- Behind a delivery robot's front shell, this part holds two charging bars, a dock sensor and a camera in line with the shell's openings.
- Datum: the robot's middle plane and the floor; all of them stand on one upright plane.
- Shell: four bosses for 3.5 mm tapping screws, x ±36, heights 94 and 162 mm.
- Bars: M4 threads in their backs, x ±24, heights 110 and 143 mm. They carry 29.2 V and 6 A; cable terminals go on behind.
- Sensor: M3 threads at x ±7, height 126.5 mm; its lead leaves in the middle.
- Camera: M3 threads at x ±13.5, height 180 mm; a USB-C plug must pass in the middle.
- Room: heights 65 to 200 mm.
- A hard docking pushes with 100 N.
- 1,000 a year.

The bars are live while the robot charges, so the plate that holds them has to insulate. Acetal sheet does that, and at this volume a laser-cut flat piece needs no mould.

It measures 88 x 102 mm, enough to reach round the four bosses and the camera. At 4 mm, a docking knock of 100 N across the 72 mm between bosses gives 1,800 / 219 = 8 MPa, far below what acetal stands.

Plastic creeps under a screw, and a loose terminal heats up. The bars' holes are therefore 6.4 mm wide and take brass spacers as long as the plate is thick. Each screw then clamps a terminal or washer, spacer and bar metal to metal. Two slots pass the leads: 14 x 8 mm for the camera's plug and 12 x 6 mm for the sensor.

The part in build123d (millimetres):

```python
"""Contact carrier. Insulates the charging bars, and holds the dock sensor and the front camera.

Drawn lying flat: x from the robot's middle plane, y the height above the floor, z toward the front. Its front face, on z = 0, is the upright plane on which bosses, bars, sensor and camera stand.
"""

from build123d import *

SIDES = (-1, 1)
CLEAR = {3: 3.4, 4: 4.5, 5: 5.5, 6: 6.6, 8: 9}  # clearance holes of metric screws
CARRIER_BOSSES = [(s * 36, z) for s in SIDES for z in (94, 162)]
BAR_Z = (110, 143)
BAR_SCREW_X = 24
DOCK_Z = 126.5
DOCK_SCREW_X = 7
LENS_X = 13.5
LENS_Z = 180
PLUG_SLOT = (14, 8)  # passes a USB-C plug
CARRIER_T = 4
SPACER_D = 6
BAR_SCREWS = [(s * BAR_SCREW_X, z) for z in BAR_Z for s in SIDES]
SENSOR_SCREWS = [(s * DOCK_SCREW_X, DOCK_Z) for s in SIDES] + [(s * LENS_X, LENS_Z) for s in SIDES]

low, high = CARRIER_BOSSES[0][1] - 7, LENS_Z + 9
with BuildPart() as carrier:
    with BuildSketch():
        with Locations((0, (low + high) / 2)):
            RectangleRounded(88, high - low, 5)
        for spots, d in ((CARRIER_BOSSES, CLEAR[4]), (BAR_SCREWS, SPACER_D + 0.4), (SENSOR_SCREWS, CLEAR[3])):
            with Locations(*spots):
                Circle(d / 2, mode=Mode.SUBTRACT)
        with Locations((0, LENS_Z)):
            SlotOverall(*PLUG_SLOT, mode=Mode.SUBTRACT)
        with Locations((0, DOCK_Z)):
            SlotOverall(12, 6, rotation=90, mode=Mode.SUBTRACT)
    extrude(amount=-CARRIER_T)

result = carrier.part
```
